- The tread of a warehouse robot's drive wheel, which drives and brakes it.
- Datum: the rim's inner end face, on the wheel's axis.
- Rim: steel, 184 mm in diameter and 50 mm wide, with two grooves 5 mm wide and 2.5 mm deep, centred 13 and 37 mm from the datum.
- The axle runs 100 mm above the floor.
- Load: 1.3 kN in normal use, 4.1 kN when a hump puts a whole side on this wheel. Torque up to 90 Nm, speed 1.57 m/s, with much turning on the spot.
- Smooth concrete with joints, sometimes wet. It mustn't leave the rim when it scrubs sideways.
- 600 a year, and rims go back for a new tread.

Turning on the spot scrubs the tread, so wear and hold on the rim matter most. TPU resists abrasion well, and moulding it straight onto the rim avoids a press fit that could creep.

The axle height sets the outside at 200 mm, which leaves 8 mm of tread. The torque is easy on the bond: 90 Nm at a radius of 92 mm is 980 N over some 26,600 mm², or 0.04 MPa. Sideways scrub is harder on it, so the material also fills both grooves as solid rings and can't walk off if an edge lets go.

The tyre is 46 mm wide and leaves 2 mm of bare rim at each end. The mould closes on these lands, which centre the rim. The outer edges have a 3 mm radius, so floor joints don't tear them.

The part in CadQuery (millimetres):

```python
"""Tyre."""

import cadquery as cq

WHEEL_D = 200
WHEEL_W = 50
RIM_D = 184
TYRE_LAND, TYRE_KEYS, TYRE_KEY = 2, (13, 37), (5, 2.5)  # the bare rim on which the mould closes; grooves that key the tyre, and their width and depth


def tyre_keys():
    (width, depth), r = TYRE_KEY, RIM_D / 2
    return (
        cq.Workplane("XY", origin=(0, 0, -width / 2))
        .pushPoints([(0, 0, z) for z in TYRE_KEYS])
        .eachpoint(
            cq.Workplane("XY").circle(r).circle(r - depth).extrude(width).val(),
            combine=False,
        )
    )


tyre = (
    cq.Workplane("XY", origin=(0, 0, TYRE_LAND))
    .circle(WHEEL_D / 2)
    .circle(RIM_D / 2)
    .extrude(WHEEL_W - 2 * TYRE_LAND)
    .edges(cq.selectors.RadiusNthSelector(-1))
    .fillet(3)
    .union(tyre_keys())
)

result = tyre
```
